- Centre piece of a quadcopter: it joins the left and right tubes that carry the rotors, and the fuselage hangs on it.
- Datum: the tubes' common axis at mid-aircraft; x along it, u aft, v up.
- Tubes: 22 outside, ending at x = ±12.5. Pins of 2.5 mm at x = ±20 and ±30, u = 0, stand up to v = -8.9 and key them from below.
- Two caps press the tubes down, each with M3 screws from above at |x| = 17 and 36.5, u = ±14.3.
- Side plates lie at x = ±40.8, with M2.5 screws at u = ±14.3, v = -10.
- The payload's carriers bolt up from below: M3 at (±30, ±14.3).
- Room: floor at v = -12.9, u within ±17.7. Cables leave the tube ends and cross above v = 0.
- Loads: 35.8 N of lift a side, 197.5 out; in a hard landing an estimated 1.2 kN on each outer cap screw.
- 400 a year.

Between the tube ends this piece alone carries the bending, so its section must run through unbroken. It is a channel milled from 7075, 35 wide, 12.9 high and 81.6 long, with a saddle of 11 radius.

The walls are 6.5 thick at the top and have no notches for cables, which pass over them. Lift gives 35.8 N × 180.5 mm = 6.5 N m at the inner cap screws. Even if the tubes took none of it there, the stress would be about 22 MPa. Landing therefore decides the alloy: each cap's two outer screws, 19.5 beyond the inner ones, bend the piece there with up to 2 × 1.2 kN × 19.5 mm = 46.8 N m, or about 160 MPa. 6061 yields near 276 MPa; 7075 yields near 500, which leaves a factor of three on an estimated load. The cap screws also pull on threads in the walls. These are cut 6.3 deep, and with 5 of it in grip the shear is only some 35 MPa.

Under the saddle 1.9 of floor remains. The key pins are pressed into it, in holes 0.01 under size.

The threads from above, below and the ends all lie on the lines u = ±14.3, where the walls are thick. They are staggered along x or, at the ends, in height, so no two meet.

The part in CadQuery (millimetres):

```python
"""Chassis. A channel that carries the whole bending moment from one tube to the other; the harness passes over its walls."""

import cadquery as cq

CROSS_D = 22
SIDE_X = 40.8
BELLY = -14.5
SHELL = 1.6
CHASSIS_U = 17.5
CHASSIS_BOLT_U = 14.3
CLAMP_SCREW_X, CLAMP_THREAD = (17, 36.5), 6.3  # a line of screws at each end of the cap
KEY_X = (20, 30)
SIDE_SCREW_V = -10
POST_X = 30
CHASSIS_THREAD = 7
SIDE_THREAD = 5.8
DOWEL_D = 2.5
THREAD_PITCH = {2.5: 0.45, 3: 0.5}
DOWEL_TIGHT = 0.01
UP = (0, 0, 1)
DOWN = (0, 0, -1)


def both_sides(points):
    return [(side * x, y) for side in (-1, 1) for x, y in points]


def drill(body, plane, points, d, depth):
    return body.cut(cq.Workplane(plane).pushPoints(points).circle(d / 2).extrude(-depth))


def tap(body, plane, points, d, depth):
    """Blind threads, over a tapping hole that is two pitches deeper."""
    body = drill(body, plane, points, d, depth)
    return drill(body, plane, points, d - THREAD_PITCH[d], depth + 2 * THREAD_PITCH[d])


FLOOR = BELLY + SHELL
KEYS = both_sides([(x, 0) for x in KEY_X])
OUTRIGGER_POSTS = [(POST_X, -CHASSIS_BOLT_U), (POST_X, CHASSIS_BOLT_U)]
CLAMP_SCREWS = [(x, u) for x in CLAMP_SCREW_X for u in (-CHASSIS_BOLT_U, CHASSIS_BOLT_U)]

top = cq.Plane((0, 0, 0), (1, 0, 0), UP)
bottom = cq.Plane((0, 0, FLOOR), (1, 0, 0), DOWN)

saddle = CROSS_D / 2
chassis = (
    cq.Workplane("XY", origin=(0, 0, FLOOR))
    .box(2 * SIDE_X, 2 * CHASSIS_U, -FLOOR, centered=(True, True, False))
    .cut(cq.Workplane("YZ").circle(saddle).extrude(SIDE_X, both=True))
)
chassis = tap(chassis, top, both_sides(CLAMP_SCREWS), 3, CLAMP_THREAD)
chassis = tap(chassis, bottom, both_sides(OUTRIGGER_POSTS), 3, CHASSIS_THREAD)
for side in (-1, 1):
    end = cq.Plane((side * SIDE_X, 0, SIDE_SCREW_V), (0, 1, 0), (side, 0, 0))
    chassis = tap(chassis, end, [(-CHASSIS_BOLT_U, 0), (CHASSIS_BOLT_U, 0)], 2.5, SIDE_THREAD)
chassis = drill(chassis, top, KEYS, DOWEL_D - DOWEL_TIGHT, -FLOOR)

result = chassis
```
